The right thigh of a hand-posed figure ends in this piece, which links a steel thigh bone to the knee. Heights are above the knee's axle, and the bone's axis crosses that axle.

- Knee: M3 axle. The space between the knee plates is 6 mm wide, and the shin's eye takes its inner half.
- A floating kneecap lies round the joint. Its ring clears a radius of 5.5 mm, its opening closes on a neck 6.4 mm wide, and anything wider must stay above 9.5 mm.
- Bone: 4 mm end, down to 12.3 mm.
- An anchor on the bone ends at 18.3 mm. Its dog reaches 16 mm, radii 2.7 to 4.5 mm, 70° wide, centred inward. It must stop this piece at ±30° of twist.
- Outer cover: plane 3.7 mm outward, 1.6 mm thread-forming screws at 15.8 and 12.1 mm, 3.6 mm behind the bone.
- The knee slips at 0.15 N m.
- Yearly need: 150.

Only half of the knee's width is free, so the lower end is a half-lap eye: 3 mm thick, 11 mm across, on the outer side. Its neck is 6.4 mm wide, and its flat sides are the stops for the kneecap. At the slip torque the neck sees 150 N mm / (3 × 6.4² / 6) = 7 MPa, which PA12 carries with ease. I print it from powder, which gives the lap, the blind bore and the curved groove in one piece.

The body begins at 9.7 mm, just clear of the kneecap, and ends at 18 mm, 0.3 mm under the anchor.

The bone's end runs in a 4.1 mm bore. The dog's groove spans 130°, which is 70° for the dog and 60° of travel. A wall between groove and bore would be only 0.45 mm thick, so I leave it out and let the groove open into the bore. Two pilots take the cover's screws.

The model, in build123d:

```python
"""Thigh knuckle right, drawn as the left one and mirrored at the end.

The origin lies on the bone's axis, 63.3 mm above the knee's axle. y runs up the bone, z forward, and x outward until the piece is mirrored.
"""

from math import cos, radians, sin
from build123d import *

def both(half):
    """The span from -half to half."""
    return (-half, half)


THIGH = 63.3
THIGH_TWIST = both(30)
GAP = 0.2  # between printed faces that pass each other
LEAD = 0.3  # lead-in of bores and tongues
M3_HOLE = 3.2
TAPPER_PILOT = 1.25
EYE_R = 5.5
EYE_NECK = 6.4
KNEE_EYE_STEP = 9
KNUCKLE_STEP = KNEE_EYE_STEP + 0.7  # from the knee's axle to the thigh's lower block
BONE_D = 4
FEMUR = dict(collar=-36, seat=-45, end=-51, pilot=4)
LIMB_PLAN = [(2.7, 3.7), (3.7, 2.7), (3.7, -2.6), (2.6, -3.7), (-2, -3.7), (-5.2, -1.2), (-5.2, 3.7)]
COVER_SCREW_Z = -3.6
ANCHOR_R, DOG_R, DOG_HALF, DOG_H = 4.5, 2.7, 35, 2  # the dog under an anchor ends the twist: inner radius, half its angle, and its reach into the lower block
THIGH_COVER_SCREWS = [(y, COVER_SCREW_Z) for y in (-14.5, -22.5, -47.5, -51.2)]
KNEE_INSIDE = 3
PLANES = {"x": Plane.YZ, "y": Plane.ZX, "z": Plane.XY}
ADD = Mode.ADD
CUT = Mode.SUBTRACT
ORIGIN, FAR = (0, 0), 100
THROUGH = both(FAR)


def polar(centre, along, angle, across=0):
    """The point so far along a ray from centre, and so far to its left."""
    c, s = cos(radians(angle)), sin(radians(angle))
    return (centre[0] + along * c - across * s, centre[1] + along * s + across * c)


def inset(outline, by):
    """The outline with every edge moved inward."""
    turn = 1 if sum(a[0] * b[1] - b[0] * a[1] for a, b in zip(outline, outline[1:] + outline[:1])) > 0 else -1
    moved = []
    for before, point, after in zip(outline[-1:] + outline[:-1], outline, outline[1:] + outline[:1]):
        a, b = (Vector(point) - Vector(before)).normalized(), (Vector(after) - Vector(point)).normalized()
        mitre = Vector(-a.Y - b.Y, a.X + b.X) * (turn * by / (1 + a.dot(b)))
        moved.append((point[0] + mitre.X, point[1] + mitre.Y))
    return moved


def profile(axis, at, outline):
    with BuildSketch(PLANES[axis].offset(at)) as sketch:
        Polygon(*outline, align=None)
    return sketch.sketch


def pull(axis, sketch, span, mode=ADD):
    extrude(sketch, amount=span[1] - span[0], dir=PLANES[axis].z_dir, mode=mode)


def pad(axis, outline, span, bevel=(0, 0), mode=ADD):
    """An outline extruded along an axis, its edges bevelled at the near and the far end."""
    if not any(bevel):
        return pull(axis, profile(axis, span[0], outline), span, mode)
    levels = [(span[0], bevel[0]), (span[0] + bevel[0], 0), (span[1] - bevel[1], 0), (span[1], bevel[1])]
    loft([profile(axis, at, inset(outline, by)) for at, by in dict.fromkeys(levels)], ruled=True, mode=mode)


def boss(axis, centres, d, span, mode=ADD):
    with BuildSketch(PLANES[axis].offset(span[0])) as sketch:
        with Locations(*centres):
            Circle(d / 2)
    pull(axis, sketch.sketch, span, mode)


def holes(axis, centres, d, span=THROUGH):
    boss(axis, centres, d, span, CUT)


def turned(outline):
    """A solid of revolution about z from an outline of (radius, z)."""
    with BuildPart() as body:
        with BuildSketch(Plane.XZ):
            Polygon(*outline, align=None)
        revolve(axis=Axis.Z)
    return body.part


def bores(axis, centres, d, mouth, end):
    """Holes from mouth to end, with a lead-in at the mouth."""
    way = 1 if end > mouth else -1
    tool = turned([(0, mouth), (d / 2 + LEAD, mouth), (d / 2, mouth + way * LEAD), (d / 2, end), (0, end)])
    add([PLANES[axis].location * Pos(*centre) * tool for centre in centres], mode=CUT)


def sector(axis, toward, half, radii, span, centre=ORIGIN, mode=ADD):
    """A part of a ring, half degrees to each side of that angle: a stop key, or the groove in which it runs."""
    inner, outer = ([polar(centre, r, toward + way * half) for way in (-1, 0, 1)] for r in radii)
    with BuildSketch(PLANES[axis].offset(span[0])) as sketch:
        with BuildLine():
            ThreePointArc(*inner)
            ThreePointArc(*outer)
            Line(inner[0], outer[0])
            Line(inner[2], outer[2])
        make_face()
    pull(axis, sketch.sketch, span, mode)


def cover_pilots(screws):
    holes("x", screws, TAPPER_PILOT, (-0.8, FAR))


def bone_socket(bone, top, twist):
    """In the lower block: the bore for the bone's pilot, and the arc in which the anchor's dog runs."""
    bores("y", [ORIGIN], bone["pilot"] + 0.1, top, bone["end"] - GAP)
    inner = DOG_R - GAP if bone["pilot"] < BONE_D else 1  # round a thick pilot the wall would be too thin
    sector("y", 270, twist[1] + DOG_HALF, (inner, 2 * ANCHOR_R), (top - DOG_H - 0.1, top + 1), mode=CUT)


def make_thigh_knuckle_left():
    knee, top, bottom = (-THIGH, 0), FEMUR["seat"] - 0.3, KNUCKLE_STEP - THIGH
    with BuildPart() as knuckle:
        pad("y", LIMB_PLAN, (bottom, top), (0.4, 0.4))
        pad("x", [(bottom + 1, -EYE_NECK / 2), (bottom + 1, EYE_NECK / 2), (-THIGH, EYE_NECK / 2), (-THIGH, -EYE_NECK / 2)], (0, KNEE_INSIDE))
        boss("x", [knee], 2 * EYE_R, (0, KNEE_INSIDE))
        holes("x", [knee], M3_HOLE)
        bone_socket(FEMUR, top, THIGH_TWIST)
        cover_pilots(THIGH_COVER_SCREWS[2:])
    return knuckle.part


piece = make_thigh_knuckle_left()

result = mirror(piece, Plane.YZ)
```
